- Foot of a desk stand for a robot hand. It rests on four stick-on rubber feet, 12 mm across and 3 mm high.
- A post with a 20 × 30 mm foot stands on it. The post has an M6 thread in its centre and a hole for a 2 mm pin 9 mm from that, toward the hand.
- The hand weighs 0.5 kg. Upright, its centre of mass is 66 mm in front of the post. Level, it is about 100 mm behind the post.
- Users push a fingertip with 4 N: forward or back, 250 mm above the desk, when upright, and downward 200 mm behind the post when level.
- It must stand freely when upright. For work with the hand level it may be screwed to a bench with M4 screws.
- At most 200 × 200 mm and 1.1 kg.
- Dry room; 10 a year.

The plate has to resist tipping by its own weight, yet stay under 1.1 kg. In aluminium 6061-T6, 180 mm square and 12 mm thick, it weighs about 0.94 kg. It is milled from plate in two set-ups and left bright.

The upright push gives 4 N × 250 mm = 1.0 N m. With the feet 82 mm from the middle, the plate resists with 0.76 N m. The post stands 45 mm off the middle, so the hand comes within 30 mm of it and adds about 0.3 N m. With the post in the middle the hand would add only 0.08 N m, and the stand would tip.

With the hand level, the same push can tip it. Four 4.5 mm holes with 8 mm counterbores therefore take bench screws.

A countersunk M6 screw from below holds the post, and a 2 mm pin stops it turning. The post is set at 20° to the plate. The top edges have 10 mm bevels.

The part in build123d (millimetres):

```python
"""Base. Origin under the plate's middle, z up. The post stands at y = -45; from there the hand's front is 20 degrees from +y, toward -x."""

from contextlib import contextmanager
from math import acos, atan2, cos, degrees, hypot, radians, sin, tan
from build123d import *

PIN_BOND = 2.01
CLEARANCE = {1.6: 1.8, 2: 2.2, 2.5: 2.8, 6: 6.6}
COUNTERSINK = {1.6: 3.6, 2: 4.5, 6: 13.44}
BASE_HALF = 90
BASE_T = 12
BASE_BEVEL = 10
BASE_CORNER = 12.5
BASE_TURN = -20
POST_OFFSET = 45
BASE_HOLES = 76.5
POST_PIN_Y = 9
X, Y, Z = Vector(1, 0, 0), Vector(0, 1, 0), Vector(0, 0, 1)
CUT = Mode.SUBTRACT


def polar(r, angle, centre=(0, 0)):
    return centre[0] + r * cos(radians(angle)), centre[1] + r * sin(radians(angle))


def turned(point, angle, centre=(0, 0)):
    return polar(hypot(*point), degrees(atan2(point[1], point[0])) + angle, centre)


def outline(*corners):
    """A face through corners (u, v), or (u, v, radius) where they are rounded."""
    points, ends = [Vector(c[0], c[1]) for c in corners], []
    for k, corner in enumerate(corners):
        p = points[k]
        a, b = (points[k - 1] - p).normalized(), (points[(k + 1) % len(points)] - p).normalized()
        r, half = corner[2] if len(corner) > 2 else 0, acos(a.dot(b)) / 2
        ends.append((p + a * (r / tan(half)), p + (a + b).normalized() * (r / sin(half) - r), p + b * (r / tan(half))) if r else (p,))
    edges = []
    for end, following in zip(ends, ends[1:] + ends[:1]):
        if len(end) > 1:
            edges.append(Edge.make_three_point_arc(*end))
        if (following[0] - end[-1]).length > 1e-6:
            edges.append(Edge.make_line(end[-1], following[0]))
    face = Face(Wire(edges))
    return face if face.normal_at().Z > 0 else -face


@contextmanager
def along(axis, start, end, mode=Mode.ADD):
    """A sketch, extruded from start to end. Along X it is drawn in (y, z), along Y in (x, z), along Z in (x, y)."""
    low, high = sorted((start, end))
    plane = Plane.YZ.offset(low) if axis is X else Plane.XZ.offset(-high) if axis is Y else Plane.XY.offset(low)
    with BuildSketch(plane) as sketch:
        yield sketch
    extrude(sketch.sketch, high - low, dir=plane.z_dir, mode=mode)


def spot(axis, level, u, v):
    return Vector(level, u, v) if axis is X else Vector(u, level, v) if axis is Y else Vector(u, v, level)


def sink(axis, start, way, profile, centres):
    """Cuts a round hole of this (radius, depth) profile at each centre."""
    face = Plane.XZ * outline((0, 0), *profile, *([(0, profile[-1][1])] if profile[-1][0] else []))
    cutter = Solid.revolve(face, 360, Axis.Z)
    add([Plane(spot(axis, start, *c), z_dir=axis * way) * cutter for c in centres], mode=CUT)


def holes(axis, start, end, d, *centres):
    sink(axis, start, 1 if end > start else -1, [(d / 2, 0), (d / 2, abs(end - start))], centres)


def countersunk(axis, start, end, d, *centres):
    head, shank = COUNTERSINK[d] / 2, CLEARANCE[d] / 2
    sink(axis, start, 1 if end > start else -1, [(head, 0), (shank, head - shank), (shank, abs(end - start))], centres)


def base_plan(half, corner):
    return outline(*[turned(p, 90 * k) for k in range(4) for p in ((half, half - corner), (half - corner, half))])


def post_pin():
    """The post's dowel in the base's (x, y)."""
    return turned((0, POST_PIN_Y), -BASE_TURN, (0, -POST_OFFSET))


corners = [turned((BASE_HOLES, BASE_HOLES), 90 * k) for k in range(4)]
with BuildPart() as base:
    with along(Z, 0, BASE_T):
        add(base_plan(BASE_HALF, BASE_CORNER + 1.5))
    chamfer(base.edges().group_by(Axis.Z)[-1], BASE_BEVEL)
    holes(Z, BASE_T, 0, 4.5, *corners)
    holes(Z, BASE_T, 4, 8, *corners)
    countersunk(Z, 0, BASE_T, 6, (0, -POST_OFFSET))
    holes(Z, BASE_T, 0, PIN_BOND, post_pin())

result = base.part
```
